Two air channels cross inside an actuator's end cover and must not leak into each other. We need the seal that lies between the cover and a flat plate clamped over it.

With X across and Y up from a point 0.15 mm below the middle of the cover's lower edge, the cover has two round-ended grooves, 6.6 mm wide and 1.2 mm deep, centred on these lines:
- (17.6, 27.8), (11, 18.3), (-6.5, 18.3)
- (-17.6, 27.8), (-14.7, 23.6), (-14.7, 13.5), (-11.3, 10.1), (9.5, 10.1)

A 2.2 mm air channel is sunk along the middle of each groove and must stay open. A 2.3 mm wide slot at X 5 links the grooves from Y 10.1 to 18.3.

The air is dry, up to 1 MPa, in one channel at a time; some grease may reach the seal. It should go in as one piece. Quantity: 2,000 a year.

Both faces that it seals are flat and nothing moves, so a flat seal cut from NBR sheet with a rule die is enough. NBR stands the grease, and the die is cheap to replace.

Each loop is 6.3 mm wide outside, which leaves 0.15 mm to the groove wall on each side. The bead is 1.5 mm wide and 1.5 mm thick. Closed to 1.2 mm it is squeezed by a fifth.

The land between the groove wall and the channel is 2.2 mm wide. The bead's 2.25 mm² fills 85 % of the 2.64 mm² above it, so the rubber has somewhere to go. Its inner edge starts 0.55 mm from the channel, and pressure pushes it outward against the groove wall.

A 1.5 mm tie in the linking slot joins the loops, so that the fitter lays one piece and cannot leave a loop out.

CAD program (build123d, mm):

```python
"""Passage seal."""

from build123d import *

SIDES = (1, -1)
PORT_Z = 27.8
GASKET_T = 1.5
BEAD_W = 1.5
EAR_Y = 17.6
EARS = [(s * EAR_Y, PORT_Z) for s in SIDES]
LOOP_W = 6.3
LOOP_GROOVE_W = 6.6
RIB_W = 1.6
UPPER_END = (-6.5, 18.3)
LOWER_X, LOWER_Y = (v - LOOP_GROOVE_W - RIB_W for v in UPPER_END)
CROSSOVERS = [[EARS[0], (11, UPPER_END[1]), UPPER_END],
              [EARS[1], (LOWER_X, 23.6), (LOWER_X, 13.5), (-11.3, LOWER_Y), (9.5, LOWER_Y)]]
LOOP_TIE = [(5, LOWER_Y), (5, UPPER_END[1])]


def channels(paths, width, z=0):
    """Round-ended tracks along lines of points."""
    with BuildSketch(Plane.XY.offset(z)) as sketch:
        for path in paths:
            for a, b in zip(path, path[1:]):
                SlotCenterPoint((Vector(a) + Vector(b)) / 2, b, width)
    return sketch.sketch


with BuildPart() as seal:
    extrude(channels(CROSSOVERS, LOOP_W), GASKET_T)
    extrude(channels([LOOP_TIE], BEAD_W), GASKET_T)
    extrude(channels(CROSSOVERS, LOOP_W - 2 * BEAD_W), GASKET_T, mode=Mode.SUBTRACT)

result = seal.part
```
